A small brushed motor drives a toy drone's rotor through one pair of gears at 7:1, and this is the motor's gear. It goes on a steel shaft, 1.0 mm across and 1.1 over its knurl, which stands 5 mm out of the motor's end face. The mating gear is acetal, with 63 teeth of module 0.4, 20° pressure angle and a profile shift of -0.45; it lies between 2.1 and 4.5 mm from that face, can float 0.3 mm further out, and is 14.4 mm away between axes. Its teeth are thinned by 0.1 mm, and the pair should have 0.15 mm of backlash in all. The motor turns at up to 39,000 rpm and gives at most 1.8 mN·m. The mesh runs dry, with some dust, and noise matters. 400,000 a year.

63 teeth at 7:1 leave nine for this gear. Nine unshifted 20° teeth would be deeply undercut, since that starts below 17. A shift of +0.45 removes nearly all of it, and because it balances the mate's -0.45, the distance stays 0.4 × 72 / 2 = 14.4 mm.

The tooth force is only 1.8 / 1.8 = 1 N, so plastic will do. I mould it in PA6: it runs dry against acetal, and an unlike pair wears less than acetal on itself. The root is 2.84 mm across and the bore 0.99, which leaves 0.9 mm of wall to hold the press fit while the shaft's knurl bites in. A small lead-in starts the shaft straight.

It is 3.5 mm wide, from 1.5 mm off the motor's face to the shaft's end. That overlaps the mate by 0.6 mm below and 0.5 above, so the rotor's end float never uncovers a tooth. Thinning its teeth by 0.05 mm completes the backlash.

The model, in FreeCAD:

```python
"""Pinion. z = 0 is its end toward the motor, 1.5 mm off the motor's end face; the shaft enters there."""

import math
import FreeCAD as App
import Part
from FreeCAD import Vector

MODULE = 0.4
PINION_TEETH = 9
SHIFT = 0.45
BACKLASH = 0.15
MOTOR_SHAFT = 1
PINION_W = 3.5


def sin(degrees):
    return math.sin(math.radians(degrees))


def cos(degrees):
    return math.cos(math.radians(degrees))


def bore(x, y, z0, z1, d, lead=0.3):
    """A hole with a lead-in at its mouth, z0."""
    way = math.copysign(1, z1 - z0)
    axis = Vector(0, 0, way)
    mouth = Part.makeCone(d / 2 + lead, d / 2, lead, Vector(x, y, z0), axis)
    hole = Part.makeCylinder(d / 2, abs(z1 - z0) - lead, Vector(x, y, z0 + way * lead), axis)
    return mouth.fuse(hole)


def gear_outline(teeth, shift, tip, thinned):
    """Involute spur teeth of 20 degrees, one centred on +x."""
    pitch = MODULE * teeth / 2
    base, root = pitch * cos(20), pitch - MODULE * (1.4 - shift)
    thick = MODULE * (math.pi / 2 + 2 * shift * math.tan(math.radians(20))) - thinned

    def involute(r):
        return math.sqrt(r * r / base ** 2 - 1) - math.acos(base / r) if r > base else 0

    def spot(k, side, r):
        angle = 360 * k / teeth + side * math.degrees(thick / 2 / pitch + involute(pitch) - involute(r))
        return Vector(r * cos(angle), r * sin(angle), 0)

    low, edges = max(root, base), []
    middle = (low + tip) / 2
    for k in range(teeth):
        if low > root:
            edges.append(Part.LineSegment(spot(k, -1, root), spot(k, -1, low)).toShape())
        edges.append(Part.Arc(spot(k, -1, low), spot(k, -1, middle), spot(k, -1, tip)).toShape())
        edges.append(Part.LineSegment(spot(k, -1, tip), spot(k, 1, tip)).toShape())
        edges.append(Part.Arc(spot(k, 1, tip), spot(k, 1, middle), spot(k, 1, low)).toShape())
        if low > root:
            edges.append(Part.LineSegment(spot(k, 1, low), spot(k, 1, root)).toShape())
        edges.append(Part.LineSegment(spot(k, 1, root), spot(k + 1, -1, root)).toShape())
    return Part.Face(Part.Wire(edges))


pinion = gear_outline(PINION_TEETH, SHIFT, MODULE * (PINION_TEETH / 2 + 0.8 + SHIFT), BACKLASH / 3).extrude(Vector(0, 0, PINION_W))
pinion = pinion.cut(bore(0, 0, 0, PINION_W, MOTOR_SHAFT - 0.01, 0.15))      # the motor shaft's knurl bites 0.1 into this bore and is drawn plain

result = pinion
Part.show(result)
```
